- Job: ties the lower edges of a vehicle frame's two side walls, and holds up one edge of a removable battery floor.
- Walls: 6.35 mm steel plates, inner faces 360 mm apart.
- Floor: 4.76 mm aluminium plate, lying against the bar's underside. Three countersunk M6 x 16 screws come up through it, at the bar's middle and 140 mm to either side.
- Room: 17 mm fore and aft, between the batteries and the end of the walls.
- Load: half of two batteries and their floor, 96 N; 290 N with a threefold shock.
- Indoors, with splashes from wet floors.
- 80 a year.

The screws reach 11.2 mm above the floor plate, so the bar should be at least that deep, to cover their tips. A 12.7 mm square bar is, and leaves room on both sides in the 17 mm gap.

It is S235, sawn to 360 mm so that it fits between the walls and can be welded to them. Three M6 threads run right through, at the middle and at 140 mm either way. Through threads are easy to tap in a jig and don't trap swarf.

The middle hole is the weakest section. It leaves 6.7 mm of width, or 180 mm³ of section modulus. If the whole 290 N hung there on freely supported ends, the moment would be 290 x 360 / 4 = 26 N m, and the stress 145 MPa. S235 carries that, and the welded ends and outer screws lower it.

CAD program (FreeCAD, mm):

```python
"""Cross bar."""

import FreeCAD as App
import Part
from FreeCAD import Vector

FRAME_X = 180
BAR = 12.7
BAR_SCREWS = [(x, 0) for x in (-140, 0, 140)]

bar = Part.makeBox(2 * FRAME_X, BAR, BAR, Vector(-FRAME_X, -BAR / 2, 0))
holes = [Part.makeCylinder(6 / 2, BAR, Vector(x, y, 0)) for x, y in BAR_SCREWS]

result = bar.cut(holes)
Part.show(result)
```
